The protective earth of a 200 V motor passes through this contact, from the cable plug into the aluminium frame. Heights count up from the frame's outer face. The frame offers an M2.5 thread 4.2 deep in bare metal, under a spring washer 0.6 thick when flat. A plastic socket, fitted afterwards, covers the spot with a pocket 5.4 across and 2.2 high, then a 2.1 mm hole. The plug's earth contact takes a 1.6 mm pin. The phase pins beside it end at 8.0 and the socket's rim is at 8.5; earth must connect before the phases and part after them. The phase leads are 0.75 mm². It must not shake loose, and 20,000 are used a year.

Screw and plug pin are made as one piece, so no crimp or lead lies in the earth path. Brass conducts well and heads easily: the pin is extruded from wire, the hexagon upset and the thread rolled, with almost no waste. Gold plating keeps the plug contact clean.

The hexagon sits on the spring washer at 0.6. It is 4 across flats and 1.4 high, so it ends at 2.0, under the pocket's 2.2 roof, and its 4.6 corners clear the 5.4 bore. The thread is 4 long; less the washer, 3.4 engages, and it doesn't reach the bottom.

The pin stands 7.7 above the seat, which puts its tip at 8.3. That is 0.3 above the phase pins, so earth makes first and breaks last, and 0.2 below the rim, which protects it. At 1.6 across it has 2.0 mm² of brass. With 28 % of copper's conductivity that equals 0.56 mm² of copper, less than the leads' 0.75. It is enough all the same: so short a pin adds only 0.2 mΩ, and a fault current heats it about half as fast as a lead, (0.75 / 2.0)² / 0.28 = 0.5.

CAD program (OpenSCAD, mm):

```openscad
// Earth stud. The socket's earth contact, M2.5 on a spring washer into bare metal of the frame.
//
// z = 0 is the hexagon's underside, 0.6 above the frame's outer face; the pin points up.

$fn = 96;

stud_af = 4;
stud_hex_h = 1.4;
stud_thread_l = 4;
stud_h = 7.7;

// The (radius, z) outline of the pin.
stud_pin = [[0.8, stud_hex_h], [0.8, stud_h - 0.5], [0.5, stud_h], [0, stud_h]];

module stud() {
    rotate_extrude()
        polygon(concat(
            [[0, -stud_thread_l], [1, -stud_thread_l], [1.25, -stud_thread_l + 0.3], [1.25, 0]],
            stud_pin
        ));
    cylinder(h = stud_hex_h, r = stud_af / 2 / cos(30), $fn = 6);
}

stud();
```
